We need the end member that stiffens a tall kiosk door, used at its top and, turned round, at its bottom. Measure from the inner face of the door's skin and from the door's end edge.

The skin is steel, 1.5 mm on the front door and 1.2 mm on the rear one, 890 mm wide. A 1.5 mm rim, 41 mm deep, runs round it, with corners of 32 mm outside radius. The side members' backs begin 423 mm from the door's centre line. A foam seal, 8 mm wide, presses on the member's back, which must lie flat at 25 mm behind the skin; the seal's middle is 19.5 mm from the edge. The window pane ends 28 mm from the edge.

At the top of the front door, two brackets that hold the pane are screwed on with M4, 220 mm either side of the centre line and 16 mm behind the skin. Nobody can reach inside afterwards.

The door weighs about 28 kg and is pulled by one free corner, so twist is the enemy. It is welded in. 800 a year.

Skin and rim alone are an open section and twist easily. An angle that joins them closes a box of 25 x 23.5 mm between the middles of its walls. With the front door's 1.5 mm walls, the closed box has a torsion constant of 4 x (25 x 23.5)² x 1.5 / 97 = 21,300 mm⁴. The same sheet left open has 97 x 1.5³ / 3 = 109 mm⁴.

So the rail is a single bend in 1.5 mm DC01, laser-cut, which welds well to skin and rim of similar thickness. One leg stands on the skin, 25 mm from the door's edge, and clears the pane by 3 mm. The other leg is the flat back for the seal and reaches to the rim.

The rail is 846 mm long, so its back butts on the side members. Its ends are trimmed to the rim's round corners.

Two 5.4 mm holes take self-clinching M4 nuts, pressed in before welding. All four rails have the holes, so that one piece serves everywhere; only the front door's top rail gets the nuts.

The model, in CadQuery:

```python
"""Door rail. As it lies at the top of a door; turned round, it is the bottom rail.

x runs across from the door's centre line, y up from the floor, with the door's top edge at 1880, and z outward from the inner face of the skin.
"""

import cadquery as cq

WIDTH = 890
DOOR_Z, DOOR_R, DOOR_T, RIM = (85, 1880), 32, 1.5, 41
BOX = 25  # stiles and end rails close the rim into a box frame of this size
BOX_X, BOX_Z = WIDTH / 2 - BOX, (DOOR_Z[0] + BOX, DOOR_Z[1] - BOX)
ANGLE_X = (-220, 220)
ANGLE_SCREW = 16
CLINCH_HOLE = 5.4

t, wall = DOOR_T, BOX_Z[1]
top = DOOR_Z[1] - t

inside_rim = (
    cq.Workplane("XY", origin=(0, sum(DOOR_Z) / 2, -RIM))
    .rect(WIDTH - 2 * t, DOOR_Z[1] - DOOR_Z[0] - 2 * t)
    .extrude(RIM)
    .edges("|Z")
    .fillet(DOOR_R - t)
)

holes = (
    cq.Workplane("XZ", origin=(0, wall + t, 0))
    .pushPoints([(x, -ANGLE_SCREW) for x in ANGLE_X])
    .circle(CLINCH_HOLE / 2)
    .extrude(t)
)

result = (
    cq.Workplane("YZ")
    .polyline([(wall, 0), (wall, -BOX), (top, -BOX), (top, t - BOX), (wall + t, t - BOX), (wall + t, 0)])
    .close()
    .extrude(BOX_X + 2 * t, both=True)
    .edges(cq.selectors.NearestToPointSelector((0, wall, -BOX)))
    .fillet(2 * t)
    .edges(cq.selectors.NearestToPointSelector((0, wall + t, t - BOX)))
    .fillet(t)
    .intersect(inside_rim)
    .cut(holes)
)
```
